The bridge closes a welded steel chassis and carries a tower: 100 kg on top, and a 1.4 kN fore-and-aft blow 545 above it. Datum: robot centre, y rearward, mm.

Below, 4 thick walls with 20 long tabs. Fore-and-aft: x ±98 at y −120, 120, 280; x ±176 at y 116. Across: x ±118 and ±230 at y 168; x ±118 at y −168. Sounder at (165, −115), M4 at ±18 in y, plug central.

Above: tower screws M8 at x ±55, ±125, y ±156. Fan at (170, −40), duct 76.4, M4 on 71.5 square. Sensor M4 at (−170 ±15, −40). Scanner bracket 76 wide where it passes the plate, forward of y −280, M5 at (±48, −311 ±12).

Grommets for 40 holes: (±147, 116), (0, −110), (55, −115), (±48, 310). Cable ties for 6.5 holes: (−225, −100), (55, −25), (0, −205).

Surrounding ring inside: 572 x 728, corners R149, ends R774. Dry; 200 yearly.

The part is a flat plate full of positions, welded to steel walls, so I laser-cut it from 3 mm S235. The slots are 0.2 over the tabs, so the plate also locates the walls for welding. The outline follows the surrounding ring with a gap of 1.

The blow sets the tower's hold-down: 1.4 kN × 0.545 m = 763 N m. Over the 312 between the screw rows that is about 2.45 kN a row, or 610 N a screw before the tower's weight helps. Weld nuts under 10.5 holes take this. The fan, sensor and scanner bracket get clinch nuts in 5.4 and 6.4 holes.

Four windows with 20 radii open the rear half. The two on the centreline leave a band 70 wide under the rear row of tower screws. The notch for the scanner bracket is 80 wide and open at the front, so the bracket can slide out forward.

CAD program (CadQuery, mm):

```python
"""Bridge."""

import math
import cadquery as cq

SIDES = (1, -1)
CLEAR = {3: 3.4, 4: 4.5, 5: 5.5, 6: 6.6, 8: 9}  # clearance holes, ISO 273
CLINCH = {4: (5.4, 7.9, 2), 5: (6.4, 8.7, 2), 6: (8.7, 11, 4)}  # self-clinching nuts: hole, body, height
CLINCH_HOLE = {d: nut[0] for d, nut in CLINCH.items()}
HALF_W, HALF_L, CORNER_R, CROWN_R = 312, 390, 175, 800
CORNER_X, CROWN_Y = HALF_W - CORNER_R, HALF_L - CROWN_R
CORNER_Y = CROWN_Y + math.sqrt((CROWN_R - CORNER_R) ** 2 - CORNER_X**2)
NOTCH_Y = -278
PLATE = 4
SPINE_X = 96
WING_Y = 166
CHEEK_X = 174
TENON_L = 20
SLOT_PLAY = 0.2
SPINE_TENON_Y = (-120, 120, 280)
WING_TENON_X = (118, 230)
CHEEK_TENON_Y = 116
BRIDGE_T = 3
BRIDGE_INSET = 27
BRIDGE_WINDOWS = [(0, 235, 150, 80), (0, 85, 150, 80), (170, 240, 100, 100), (-170, 240, 100, 100)]
GROMMET_HOLE = 40
BRIDGE_GROMMETS = [(147, 116), (-147, 116), (0, -110), (55, -115), (48, 310), (-48, 310)]
FAN_AT = (170, -40)
IMU_AT = (-170, -40)
IMU_PITCH = 30
SOUNDER_AT = (165, -115)
SOUNDER_PITCH = (0, 36)
SOUNDER_PORT = 20
HANGER_W = 76
HANGER_PITCH = (96, 24)
HANGER_SCREW_Y = -311
POST_Y = 156
FOOT_SCREW_X = (-125, -55, 55, 125)
PUSH_HOLE = 6.5
BRIDGE_TIES = [(-225, -100), (55, -25), (0, -205)]


def grid(pitch, at=(0, 0)):
    """The corners of a rectangle of holes."""
    return sorted({(at[0] + a * pitch[0] / 2, at[1] + b * pitch[1] / 2) for a in SIDES for b in SIDES})


def plan(inset):
    reach = (CROWN_R - inset) / (CROWN_R - CORNER_R)
    x, y = CORNER_X * reach, CROWN_Y + (CORNER_Y - CROWN_Y) * reach
    outline = cq.Workplane("XY").moveTo(HALF_W - inset, -CORNER_Y)
    for s in SIDES:
        side = s * (HALF_W - inset)
        outline = (
            outline.lineTo(side, s * CORNER_Y)
            .tangentArcPoint((s * x, s * y), relative=False)
            .threePointArc((0, s * (HALF_L - inset)), (-s * x, s * y))
            .tangentArcPoint((-side, s * CORNER_Y), relative=False)
        )
    return outline.close()


FAN_PITCH, FAN_DUCT = (71.5, 71.5), 76.4  # axial fan 80
FAN_SCREWS, IMU_SCREWS = grid(FAN_PITCH, FAN_AT), grid((IMU_PITCH, 0), IMU_AT)
FOOT_SCREWS = [(x, e * POST_Y) for e in SIDES for x in FOOT_SCREW_X]
SOUNDER_SCREWS = grid(SOUNDER_PITCH, SOUNDER_AT)
HANGER_SCREWS = grid(HANGER_PITCH, (0, HANGER_SCREW_Y))
WING_MIDDLE = WING_Y + PLATE / 2
WELD_NUT_HOLE = 10.5
LYING, STANDING = (TENON_L, PLATE), (PLATE, TENON_L)


def holes(body, points, d):
    """Round holes through the plate."""
    return body.pushPoints(points).circle(d / 2).cutBlind(BRIDGE_T)


def window(x, y, w, h, r=10):
    return cq.Workplane("XY").center(x, y).rect(w, h).extrude(BRIDGE_T).edges("|Z").fillet(r)


def slots(body, points, size):
    return body.pushPoints(points).rect(size[0] + SLOT_PLAY, size[1] + SLOT_PLAY).cutBlind(BRIDGE_T)


def wall_slots(body, wing_xs):
    """For the tabs of the walls below: spines and cheeks run fore and aft, wings across."""
    spines = [(s * (SPINE_X + PLATE / 2), y) for s in SIDES for y in SPINE_TENON_Y]
    cheeks = grid((2 * CHEEK_X + PLATE, 0), (0, CHEEK_TENON_Y))
    wings = [(s * x, e * WING_MIDDLE) for s in SIDES for e, xs in zip(SIDES, wing_xs) for x in xs]
    return slots(slots(body, spines + cheeks, STANDING), wings, LYING)


bridge = plan(BRIDGE_INSET).extrude(BRIDGE_T)
for opening in BRIDGE_WINDOWS:
    bridge = bridge.cut(window(*opening, 20))
bridge = holes(bridge, BRIDGE_GROMMETS, GROMMET_HOLE)
bridge = wall_slots(bridge, (WING_TENON_X, WING_TENON_X[:1]))
bridge = holes(bridge, [SOUNDER_AT], SOUNDER_PORT)
bridge = holes(bridge, SOUNDER_SCREWS, CLEAR[4])
bridge = holes(bridge, [FAN_AT], FAN_DUCT)
bridge = holes(bridge, FOOT_SCREWS, WELD_NUT_HOLE)
bridge = holes(bridge, BRIDGE_TIES, PUSH_HOLE)
bridge = bridge.cut(window(0, NOTCH_Y - 60, HANGER_W + 4, 120, 2))
bridge = holes(bridge, HANGER_SCREWS, CLINCH_HOLE[5])
bridge = holes(bridge, FAN_SCREWS + IMU_SCREWS, CLINCH_HOLE[4])

result = bridge
```
